- Plain bearing pin on one side of a camera ball that tilts in a fork; a servo carries the other side.
- Datum: the floor of a round recess in the fork's arm, 33 mm across. A cover leaves 5 mm above the floor.
- Below the floor the arm is 6 mm thick, with a hole of 14.2 mm. Two M3 threaded inserts lie opposite each other, 12 mm from the axis.
- The ball begins 1 mm beyond the arm. Its hole is 14.25 mm, 8 deep. Arm and ball are nylon.
- The pin goes in from outside, after the ball is in place.
- Tilt −45 to 90° at 45° a second; load about 20 N in a hard landing.
- Outdoor use. One per robot, 60 a year.

Because the pin enters last and from outside, it is a stub with a head. The stub is 14 mm across and 13 long: 6 through the arm, 1 across the gap and 6 in the ball. It stops 2 mm short of the hole's floor, so the ball never rubs on its end.

Even with all 20 N on the ball's side, the pressure is 20 / (14 × 6) = 0.24 MPa. Anodised 6061-T6 can run dry in nylon at that load.

The head is 32.5 mm across, which drops into the recess, and 4 mm thick, which leaves 1 mm under the cover. Its two M3 holes are countersunk so that the screws stay below that. The part is turned and parted off, then drilled on the mill.

The part in build123d (millimetres):

```python
"""Tilt pivot."""

from math import cos, radians, sin
from build123d import *

EDGE = 0.5  # lead-in chamfer
CLEAR = {3: 3.4, 4: 4.5, 5: 5.5, 6: 6.6, 8: 9}  # ISO 273 clearance holes
SUNK_HEAD = 2.24  # ISO 10642, in diameters
PIVOT_D = 14
YOKE_RECESS_D = 33
DOWN = (Align.CENTER, Align.CENTER, Align.MAX)


def polar(r, angle):
    return r * cos(radians(angle)), r * sin(radians(angle))


def ring_of(r, angles):
    """Places on a bolt circle: a count, evenly spaced, or the angles themselves."""
    angles = [360 * i / angles for i in range(angles)] if isinstance(angles, int) else angles
    return [Pos(*polar(r, a)) for a in angles]


def half_section(*corners):
    """The section of a turned piece from its corners: (diameter, z), or (diameter, z, chamfer)."""
    points, plain = [], [Vector(c[0] / 2, c[1]) for c in corners]
    for i, corner in enumerate(corners):
        beside = (plain[i - 1], plain[(i + 1) % len(plain)])
        points += [plain[i] + (p - plain[i]).normalized() * corner[2] for p in beside] if len(corner) > 2 else [plain[i]]
    with BuildSketch(Plane.XZ, mode=Mode.PRIVATE) as section:
        with BuildLine():
            Polyline(*points, close=True)
        make_face()
    return section.sketch


def drill(places, d, depth):
    """Holes from each place down its -z; a tapped one is drawn at its thread's size."""
    with Locations(*places):
        Cylinder(d / 2, depth, align=DOWN, mode=Mode.SUBTRACT)


def countersink(places, thread, depth):
    drill(places, CLEAR[thread], depth)
    with Locations(*places):
        Cone(thread / 2, SUNK_HEAD * thread / 2, (SUNK_HEAD - 1) * thread / 2, align=DOWN, mode=Mode.SUBTRACT)


def on(face, places):
    return [face * p for p in places]


def up_at(z):
    return Pos(0, 0, z)


YOKE_SEAT = 6
PIVOT_BOLTS = ring_of(12, 2)

with BuildPart() as pivot:
    revolve(half_section((0, -YOKE_SEAT - 7), (PIVOT_D, -YOKE_SEAT - 7, EDGE), (PIVOT_D, 0), (YOKE_RECESS_D - 0.5, 0), (YOKE_RECESS_D - 0.5, 4, 0.3), (0, 4)), Axis.Z)
    countersink(on(up_at(4), PIVOT_BOLTS), 3, 4)

result = pivot.part
```
